A 25 mm glass lens in a microscope camera adapter must be held against its seat by this piece without chipping or marking the glass. The lens shows it a convex face of 56 mm radius; measured from that face's vertex, an M26 x 0.5 female thread in the black aluminium body runs from 1.8 mm toward the lens's rim to 12.9 mm the other way, where it opens and where the tool comes in. The seat supports the lens round 24 mm diameter, tightening torque is 0.1 N·m, a 22 mm light path must stay open, and 2,000 a year are wanted for indoor use.

A flat-faced ring would touch the convex glass only with its sharp inner edge. I give the face a shallow cone instead, 0.22 mm deep between 23 and 25 mm diameter. Its slope of 12.4° is tangent to the R56 surface at 24 mm, opposite the seat, so the load of about 18 N goes straight through the rim.

The ring is 6061-T6, so it expands with the body, and is black anodised against glare. It is turned from tube with the cone outward, so that the parted face is never the one on the glass.

A length of 3 mm leaves 2.4 mm of full thread between the 0.3 mm chamfers, nearly five turns. The 23 mm bore clears the light. Two notches, 1.6 mm wide and 0.8 mm deep, are milled across the back face for a tubular spanner, which reaches down the threaded bore.

The model, in build123d:

```python
"""Retaining ring: notched back face at Z = 0, cone upward; the lens's vertex stands at Z = 1.59."""

from math import asin, tan
from build123d import *

EDGE, FINE_EDGE = 0.3, 0.2  # broken edges, outside and along the light's path
RING_D = 26
LENS_D = 25
LENS_R = 56
APERTURE = 23
RING_H = 3
NOTCH_W, NOTCH_DEPTH = 1.6, 0.8  # spanner notches
CONTACT_D = (APERTURE + LENS_D) / 2
CONE_DEPTH = (LENS_D - APERTURE) / 2 * tan(asin(CONTACT_D / 2 / LENS_R))


def half_section(*corners):
    """The section of a turned piece, from corners given as (diameter, height)."""
    return Polygon(*[(d / 2, z) for d, z in corners], align=None)


def rims(piece, *corners):
    """The circular edges of a turned piece at these (diameter, height) corners."""
    return [edge for edge in piece.edges().filter_by(GeomType.CIRCLE) for d, z in corners
            if abs(2 * edge.radius - d) + abs(edge.arc_center.Z - z) < 1e-4]


with BuildPart() as ring:
    with BuildSketch(Plane.XZ):  # notched face, thread and cone
        half_section((APERTURE, 0), (RING_D, 0), (RING_D, RING_H), (LENS_D, RING_H), (APERTURE, RING_H - CONE_DEPTH))
    revolve(axis=Axis.Z)
    chamfer(rims(ring, (RING_D, 0), (RING_D, RING_H)), EDGE)
    chamfer(rims(ring, (APERTURE, 0)), FINE_EDGE)
    with BuildSketch():  # spanner notches
        Rectangle(2 * RING_D, NOTCH_W)
    extrude(amount=NOTCH_DEPTH, mode=Mode.SUBTRACT)

result = ring.part
```
